- Job: holds a robot's drive wheel at its distance from the gearhead, on the gearhead's output shaft.
- Datum: the shoulder on that shaft. The shaft is 15 mm across; the shoulder is 20 mm across with a 0.5 mm chamfer.
- The wheel's flat web begins 18 mm out from the shoulder. Its bore is 15.04 mm.
- A screw in the shaft's end clamps wheel and spacer against the shoulder with about 5 kN. The shaft and its key carry the wheel's weight and torque.
- The part turns with the shaft at up to 100 rpm and passes through a fixed hole of 44 mm.
- Dry indoor floors, some dust.
- 600 a year.

The length does the work here: 18 mm between two parallel faces, so that the wheel runs true and clear of its arch. A turned ring in 6061-T6 gives that directly; it is parted off and then faced to length.

The bore is 15.2 mm, which slides over the 15 mm shaft without locating on it. The outside is 22 mm, a little over the shoulder, so the whole shoulder bears, and far inside the 44 mm hole.

After the chamfers the ring touches the shoulder between 15.8 and 19 mm, about 87 mm². The clamp then presses with 5,000 / 87 = 57 MPa, well under what this alloy yields at. Chamfers of 0.3 mm at all four edges keep burrs off the faces.

The model, in build123d:

```python
"""Wheel inner spacer."""

from build123d import *

THICK_SHEET = 4
ARCH_X = 175
GEARHEAD_X = ARCH_X - THICK_SHEET
MOTOR_SHAFT = 15
SHAFT_SHOULDER = 5
WEB_X = 194
NECK_SPACER = 25


def polygon(points, on=Plane.XY, radius=0):
    with BuildSketch(on) as sketch:
        add(Face(Wire.make_polygon(points)))
        if radius:
            fillet(sketch.vertices(), radius)
    return sketch.sketch


def contour(z, steps, side=1, edge=0.5):
    """(radius, z) along steps of (diameter, length) from z upward, with lead-in chamfers. side: 1 for an outside, -1 for a bore."""
    points, radii = [], [d / 2 for d, _ in steps]
    for k, (r, (_, length)) in enumerate(zip(radii, steps)):
        rises = [max(0, side * (r - radii[j])) if 0 <= j < len(steps) else 2 * edge for j in (k - 1, k + 1)] if r else [0, 0]
        (in_low, low), (in_high, high) = [(rise, edge) if 0 < rise < 0.1 else (min(edge, rise / 2),) * 2 for rise in rises]
        points += [(r - side * in_low, z), (r, z + low), (r, z + length - high), (r - side * in_high, z + length)]
        z += length
    return list(dict.fromkeys((round(r, 3), round(z, 3)) for r, z in points))


def lathe_shape(z, outside, bore=(), edge=0.5):
    """The outer and the inner contour of a turned piece."""
    length = sum(step for _, step in outside)
    return contour(z, outside, 1, edge), contour(z, bore, -1, edge) if bore else [(0, z), (0, z + length)]


def section(shape):
    return polygon([*shape[0], *shape[1][::-1]], Plane.XZ)


SPACERS = {"wheel inner": (22, MOTOR_SHAFT + 0.2, WEB_X - GEARHEAD_X - SHAFT_SHOULDER), "neck inner": (33.8, 30.2, NECK_SPACER), "neck outer": (41.8, 38.5, NECK_SPACER)}  # outside, bore, length


def spacer_shape(kind):
    outside, bore, length = SPACERS[kind]
    return lathe_shape(0, [(outside, length)], [(bore, length)], 0.3)


kind = "wheel inner"

with BuildPart() as part:
    revolve(section(spacer_shape(kind)), Axis.Z)

result = part.part
```
